Two joints of a demolition robot's arm turn on 40 mm pins held in an outer fork, whose inner faces are 149 mm apart. The inner link is a welded box with 8 mm side plates, 114 mm apart inside and rounded to a radius of at least 48 mm about the pin, and it needs a bearing housing for two bought flanged bushes, 46 mm outside, 26 mm long, with 3 mm flanges that take the side thrust with 0.5 mm of play each. The joint sees up to 220 kN across the pin, and shocks; 80 housings a year.

Both bushes must share one axis, which two separate rings in thin plates wouldn't keep through welding. A single tube through both side plates does, and it also ties them together.

Its length follows from the fork: 149 mm less two flanges and two plays leaves 142 mm. The ends then stand 6 mm outside the plates, enough for a weld all round.

The outside diameter is 70 mm. That leaves 12 mm of wall round the 46 mm bore, and about 13 mm of side plate round the tube where this is narrowest. Each bush's middle is 58 mm from the centre and each plate's is 61 mm, so the 110 kN per side passes almost straight from bush to plate.

I turn it from hollow bar in S355, which welds well, and bore the seats in line after welding. Chamfers of 1 mm lead the bushes in.

The model, in CadQuery:

```python
"""Wide hub."""

import cadquery as cq

LEAD_IN = 1
BUSH_WALL = 3
RING_D = {30: 55, 40: 70}
WIDE = 71


def seat(d):
    """The bore that takes the bush for a pin of that size."""
    return d + 2 * BUSH_WALL


outer = RING_D[40]
bore = seat(40)
length = 2 * WIDE

r, b = outer / 2, bore / 2
result = (
    cq.Workplane("XZ")
    .polyline([(b + LEAD_IN, 0), (r - LEAD_IN, 0), (r, LEAD_IN), (r, length - LEAD_IN), (r - LEAD_IN, length),
               (b + LEAD_IN, length), (b, length - LEAD_IN), (b, LEAD_IN)])
    .close()
    .revolve(360, (0, 0, 0), (0, 1, 0))
)
```
